Design the piece on a robot's turning column that strikes a tipping stop at either end of travel. Radii are from the column's axis, heights from a milled seat on top of the column's skirt. The seat is 96 mm wide and runs from 228 mm radius outward. A slot 32.2 mm wide runs through the skirt from 245 mm radius to its rim at 266 mm; the skirt is about 17 mm thick there. Two M10 threads go through the skirt from the seat, 60 mm apart astride the slot, on a line 246 mm from the column's axis. The stop is 20 mm thick, between 263 and 283 mm radius, and its striking edge lies 23 mm below the seat. The fixed base below has a groove from 250.5 to 296 mm radius, its floor 50.5 mm below the seat. A crash pushes the piece sideways with 25 kN, from either side, in coolant mist. We build 1,500 robots a year with one each.

Most of the push should go into the skirt and not into screws. A finger 32 mm wide therefore fills the slot with 0.1 mm of play on each side, and its flanks bear on the casting. A foot of 88 x 60 x 10 mm lies on the seat and keeps the finger from dropping or tilting; two M10 screws hold it down.

The finger runs from 252 to 292 mm radius, so it covers the stop's whole thickness. It hangs 48 mm below the seat, which gives 25 mm of overlap with the stop and clears the groove's floor by 2.5 mm.

Even if the push came at its very tip, 31 mm below the skirt, bending would be 25,000 x 31 / (40 x 32² / 6) = 114 MPa. C45 carries that easily. The shape is two plain blocks, so it is milled in one piece from flat bar, drilled and blackened.

The part in build123d (millimetres):

```python
"""Stop dog, drawn upside down: z = 0 is the top of the foot, the seat lies at z = 10, and the finger points to +Z. +Y is outward, and y = 0 lies at 262 mm radius."""

import math
from dataclasses import dataclass
from build123d import *

X, Y, Z = Vector(1, 0, 0), Vector(0, 1, 0), Vector(0, 0, 1)
PITCH = {3: 0.5, 4: 0.7, 5: 0.8, 6: 1, 8: 1.25, 10: 1.5, 12: 1.75, 20: 2.5}
CLEARANCE = {3: 3.4, 4: 4.5, 5: 5.5, 6: 6.6, 8: 9, 10: 11, 12: 13.5, 20: 22}


def grid(xs, ys):
    return [(x, y) for x in xs for y in ys]


def face(origin, normal, x_dir=None):
    """A working face; its normal points out of the metal."""
    normal = Vector(normal).normalized()
    across = Vector(x_dir) if x_dir is not None else Y if abs(normal.X) > 0.9 else X
    return Plane(origin, across - normal * across.dot(normal), normal)


def tap_drill(size):
    return {8: 6.8, 12: 10.2}.get(size, size - PITCH[size])


@dataclass
class Holes:
    """A pattern of drilled, tapped or reamed holes. sunk: diameter and depth of a counterbore; bored: the depth of the tap drill, where it is not the usual one."""

    name: str
    face: Plane
    points: list
    d: float
    depth: float
    kind: str = "drill"
    through: bool = False
    sunk: tuple = ()
    stock: float = 0
    bored: float = 0

    @property
    def pilot(self):
        return tap_drill(self.d) if self.kind == "tap" else self.d - 0.2 if self.kind == "ream" else self.d

    @property
    def pilot_depth(self):
        if self.through or self.kind == "drill":
            return self.depth
        return self.bored or self.depth + (3 * PITCH[self.d] if self.kind == "tap" else 0.5)

    def cut(self):
        r, pilot = self.d / 2, self.pilot / 2
        outline = [(0, self.stock), (r, self.stock), (r, -self.depth)]
        if self.sunk:
            outline[1:2] = [(self.sunk[0] / 2, self.stock), (self.sunk[0] / 2, -self.sunk[1]), (r, -self.sunk[1])]
        if self.pilot_depth > self.depth:
            outline += [(pilot, -self.depth), (pilot, -self.pilot_depth)]
        point = 0 if self.through else pilot * math.tan(math.radians(20))
        with Locations(*self.places()):
            add(spun(outline + [(0, -self.pilot_depth - point)]), mode=Mode.SUBTRACT)

    def places(self, lift=0):
        return [self.face.location * Pos(x, y, lift) for x, y in self.points]


DOG_FOOT, DOG_FINGER, DOG_SCREWS = (88, 60, 10), (32, 40, 58), grid((-30, 30), (-16,))
DOG_HOLES = Holes("screws", face((0, 0, 0), -Z, -X), DOG_SCREWS, CLEARANCE[10], DOG_FOOT[2], through=True)


def spun(outline):
    """The solid that an outline of (radius, z) sweeps about Z; a third number rounds that corner."""
    with BuildPart() as body:
        with BuildSketch(Plane.XZ) as section:
            Polygon(*[corner[:2] for corner in outline], align=None)
            for r, z, radius in (corner for corner in outline if len(corner) == 3):
                fillet(section.vertices().sort_by_distance((r, z, 0))[0], radius)
        revolve(axis=Axis.Z)
    return body.part


def block(xs, ys, zs, corner=0, mode=Mode.ADD):
    with BuildSketch(Plane.XY.offset(zs[0])) as plan:
        with Locations((sum(xs) / 2, sum(ys) / 2)):
            Rectangle(xs[1] - xs[0], ys[1] - ys[0])
        if corner:
            fillet(plan.vertices(), corner)
    extrude(plan.sketch, zs[1] - zs[0], mode=mode)


def machined(blank, cuts=(), cores=()):
    """A blank, less its cores, with its machined features."""
    with BuildPart() as piece:
        add(blank)
        for core in cores:
            add(core, mode=Mode.SUBTRACT)
        for feature in cuts:
            feature.cut()
    return piece.part


def point(frame, *at):
    return [round(v, 3) for v in (frame * Pos(Vector(*at))).position]


(length, width, thick), (along, across, height) = DOG_FOOT, DOG_FINGER
with BuildPart() as dog:
    block((-length / 2, length / 2), (-width / 2, width / 2), (0, thick))
    block((-along / 2, along / 2), (width / 2 - across, width / 2), (0, height))

result = machined(dog.part, [DOG_HOLES])
```
